This piece carries a robot's tilting hand and turns with the forearm's roll drive. Origin where the wrist axes cross; x forward, y along the tilt axis.

- Roll reducer, seat x −154, facing back: spigot 85 mm, twelve M4 on 100.
- Tilt reducer, seat y −56, facing −y: spigot 62, flange 80, twelve M4 on 72.
- Opposite, a 30 mm bearing sleeve enters from y 34, 11 mm deep, held by an M5 set screw.
- Drive shafts along x: two 42 mm bearings from x −55 to −31, one 19 mm from x 28 to 33. Bevel gears meet at the origin, in oil. A 42 mm shaft seal from x −139 to −132 and a 19 mm end cap from x 38 to 43 close the shaft bores.
- Zeroing: with roll and tilt at 0, a gauge's feeler on the forearm drops into a notch at x −146, y −55, z 0, and one on the fork into a notch at x 43, y −76, z 0.

The hand is a fork. Its sides run at y 36 and −78 and swing 130 degrees each way, past this piece. An emergency stop bends it with an estimated 670 N m. Keep it light. 400 a year.

The fork has to swing back past this part, so its shape is a barrel on a slim neck. The barrel is 90 mm across and runs from y −76 to 34, 2 mm clear of the fork at each end. The neck stays within y −36 and 33 and is 54 mm high.

The neck is also the weakest place, with a 42 mm bore through it for bearings and shafts. At the snap-ring groove its section modulus is roughly 18,000 mm³, so 670 N m gives about 37 MPa, comfortable for A356. Aluminium also keeps the mass down at the arm's far end.

A cored sand casting gives barrel, neck and gear room in one closed piece that holds oil. It is then bored from four sides, so that the axes cross where the bevel gears need them. Snap-ring grooves behind the 42 mm bearing pair and the 19 mm bearing take the gears' thrust. A threaded plug hole in the barrel serves to fill and drain the room.

CAD program (CadQuery, mm):

```python
"""Wrist body."""

import math
import cadquery as cq

WAYS = {"+x": (1, 0, 0), "-x": (-1, 0, 0), "+y": (0, 1, 0), "-y": (0, -1, 0), "+z": (0, 0, 1), "-z": (0, 0, -1)}


def face(way, x=0, y=0, z=0):
    """The plane through a point that looks that way."""
    return cq.Plane((x, y, z), (0, 1, 0) if "x" in way else (1, 0, 0), WAYS[way])


def polar(r, angle):
    return r * math.cos(math.radians(angle)), r * math.sin(math.radians(angle))


def ring(d, count):
    """Places on a pitch circle; they straddle the x axis."""
    return [polar(d / 2, 180 / count + 360 * k / count) for k in range(count)]


STOCK = 4
SMALL_STOCK = 2
NOTCH_L = 8
NOTCH_DEPTH = 1.5
PITCH = {4: 0.7, 5: 0.8, 8: 1.25}
WRIST_REAR = -154
BARREL_D = 90
BARREL_Y = (-76, 34)
WRIST_ROWS = [(WRIST_REAR - SMALL_STOCK, -55, 55, -55, 55, 2, 0), (-136, -55, 55, -55, 55, 2, 0), (-100, -43, 42, -37, 37, 2.2, 0),
              (-78, -36, 33, -27, 27, 2.6, 0), (-45, -36, 32, -27, 27, 3, 0), (-10, -38, 31, -27, 27, 3, 0)]
A4_SEAT = face("-x", WRIST_REAR)
A5_SEAT = face("-y", y=-56)
A5_FACE = face("-y", y=BARREL_Y[0])
TRUNNION_FACE = face("+y", y=BARREL_Y[1])
NOSE_FACE = face("+x", BARREL_D / 2 + 1)
# diameter, depth from the face and lead-in of each step
A4_BORE = [(85, 14, 0.5), (42, 123, 0.5), (39, 156, 0), (28, 179, 0)]
A5_BORE = [(81, 20, 0.5), (62, 43, 0.5), (40, 70, 0.5)]
TRUNNION_BORE = [(30, 11, 0.3), (27.5, 30, 0)]
NOSE_BEARING_BORE = [(22, 3, 0.3), (19, 18, 0), (16, 23, 0)]
THRUST_RINGS = {"A5": (43.2, 1.5, face("-x", -55)), "A6": (19.6, 1, face("+x", 33))}  # groove, thickness, seat
BARREL_PLUG = face("+z", 12, -15, 38)
PLUG_SPOT_D, PLUG_WAY = 16, 30
SLEEVE_SET = face("+z", 0, 28, 25)
SLEEVE_SPOT = (6, 22)
A4_NOTCH = face("-y", -146, -55)
A5_NOTCH = face("-y", 43, BARREL_Y[0])


def section(x, y0, y1, z0, z1, n, mid, slope):
    """The outline across X at x. n: 2 an ellipse, 6 nearly square. Both halves lean in from mid by slope, the draft."""
    y, half, edges = (y0 + y1) / 2, (y1 - y0) / 2, []
    for high in (z1 - mid, z0 - mid):
        lean = min(slope * abs(high), 0.6 * half)
        turns = [k * math.pi / 400 for k in range(401)]
        rise = [abs(math.sin(t)) ** (2 / n) if 0 < k < 400 else 0 for k, t in enumerate(turns)]
        fine = [cq.Vector(x, y + (half - lean * r) * math.copysign(abs(math.cos(t)) ** (2 / n), math.cos(t)), mid + high * r)
                for t, r in zip(turns, rise)]
        run = [0]
        for a, b in zip(fine, fine[1:]):
            run.append(run[-1] + (b - a).Length)
        points = [fine[0]]
        for k in range(1, 12):
            s = run[-1] * k / 12
            i = sum(r <= s for r in run) - 1
            points.append(fine[i] + (fine[i + 1] - fine[i]) * ((s - run[i]) / (run[i + 1] - run[i])))
        points.append(fine[-1])
        ways = [cq.Vector(0, -lean, way * high).normalized() * (run[-1] / 12) for way in (1, -1)]
        edges.append(cq.Edge.makeSpline(points, tangents=ways, parameters=list(range(13)), scale=False))
    return cq.Wire.assembleEdges(edges)


def even(rows):
    """Rows at even steps, on curves that pass through the given ones and never overshoot them."""
    steps = [math.hypot(b[0] - a[0], max(abs(v - u) for u, v in zip(a[1:5], b[1:5]))) for a, b in zip(rows, rows[1:])]
    rates = [[(v - u) / h for u, v in zip(a, b)] for a, b, h in zip(rows, rows[1:], steps)]
    slopes = [rates[0], *([2 * p * q / (p + q) if p * q > 0 else 0 for p, q in zip(a, b)] for a, b in zip(rates, rates[1:])), rates[-1]]
    out, count = [], min(max(round(sum(steps) / 25), 14), 60)
    for i in range(count):
        s, k = i * sum(steps) / (count - 1), 0
        while k < len(steps) - 1 and s > steps[k]:
            s, k = s - steps[k], k + 1
        t, h = s / steps[k], steps[k]
        out.append([(1 + 2 * t) * (1 - t) ** 2 * a + t * (1 - t) ** 2 * h * p + t * t * (3 - 2 * t) * b + t * t * (t - 1) * h * q
                    for a, b, p, q in zip(rows[k], rows[k + 1], slopes[k], slopes[k + 1])])
    return out


def body(rows, draft=1.5):
    """A smooth solid through rows."""
    rows = even(rows)
    near = [(rows[max(k - 1, 0)], rows[min(k + 1, len(rows) - 1)]) for k in range(len(rows))]
    steep = [min(math.hypot(1, max(abs(b[1] - a[1]), abs(b[2] - a[2])) / (b[0] - a[0])), 4) for a, b in near]
    return cq.Solid.makeLoft([section(*r, math.tan(math.radians(draft)) * s) for r, s in zip(rows, steep)])


def drum(plane, d, start, end, spots=((0, 0),)):
    return cq.Workplane(plane).workplane(offset=start).pushPoints(list(spots)).circle(d / 2).extrude(end - start)


def bore(plane, steps):
    """Stepped hole below a face, each step with its lead-in."""
    points, top = [(0, 0)], 0
    for d, depth, lead in steps:
        if lead:
            points.append((d / 2 + lead, -top))
        points += [(d / 2, -top - lead), (d / 2, -depth)]
        top = depth
    points.append((0, -top))
    profile = cq.Workplane(cq.Plane(plane.origin, plane.xDir, plane.yDir * -1))
    return profile.polyline(points).close().revolve(360, (0, 0, 0), (0, 1, 0))


def tapped(part, plane, size, thread, drilled, spots=((0, 0),)):
    part = part.cut(drum(plane, size, -thread, 0, spots))
    return part.cut(drum(plane, size - PITCH[size], -drilled, -thread, spots))


def notch(plane):
    """A zeroing notch of 90 degrees along the plane's x."""
    low, high = 0.05, NOTCH_DEPTH + 1
    return (
        cq.Workplane(plane)
        .workplane(offset=0.05 - NOTCH_DEPTH)
        .slot2D(NOTCH_L + 2 * low, 2 * low)
        .workplane(offset=NOTCH_DEPTH + 0.95)
        .slot2D(NOTCH_L + 2 * high, 2 * high)
        .loft(ruled=True)
    )


barrel = drum(cq.Plane((0, 0, 0), (1, 0, 1), (0, 1, 0)), BARREL_D, BARREL_Y[0] - SMALL_STOCK, BARREL_Y[1] + SMALL_STOCK)
wrist = cq.Workplane(obj=body(WRIST_ROWS)).union(barrel)

# machined faces
for plane, d in ((A4_SEAT, 130), (A5_FACE, 100), (TRUNNION_FACE, 100)):
    wrist = wrist.cut(drum(plane, d, 0, 2 * STOCK))

for plane, steps in ((A4_SEAT, A4_BORE), (A5_FACE, A5_BORE), (TRUNNION_FACE, TRUNNION_BORE), (NOSE_FACE, NOSE_BEARING_BORE)):
    wrist = wrist.cut(bore(plane, steps))

# reducer case screws
wrist = tapped(wrist, A4_SEAT, 4, 11, 13, ring(100, 12))
wrist = tapped(wrist, A5_SEAT, 4, 11, 13, ring(72, 12))

# oil plug and its way into the barrel
wrist = wrist.cut(drum(BARREL_PLUG, PLUG_SPOT_D, 0, 12))
wrist = tapped(wrist, BARREL_PLUG, 8, 8, PLUG_WAY)

# sleeve's set screw
wrist = wrist.cut(drum(SLEEVE_SET, SLEEVE_SPOT[0], 0, SLEEVE_SPOT[1]))
wrist = tapped(wrist, SLEEVE_SET, 5, 12, 14)

for groove, thick, seat in THRUST_RINGS.values():
    wrist = wrist.cut(drum(seat, groove, 0, thick + 0.1))

wrist = wrist.cut(notch(A4_NOTCH)).cut(notch(A5_NOTCH))

result = wrist
```
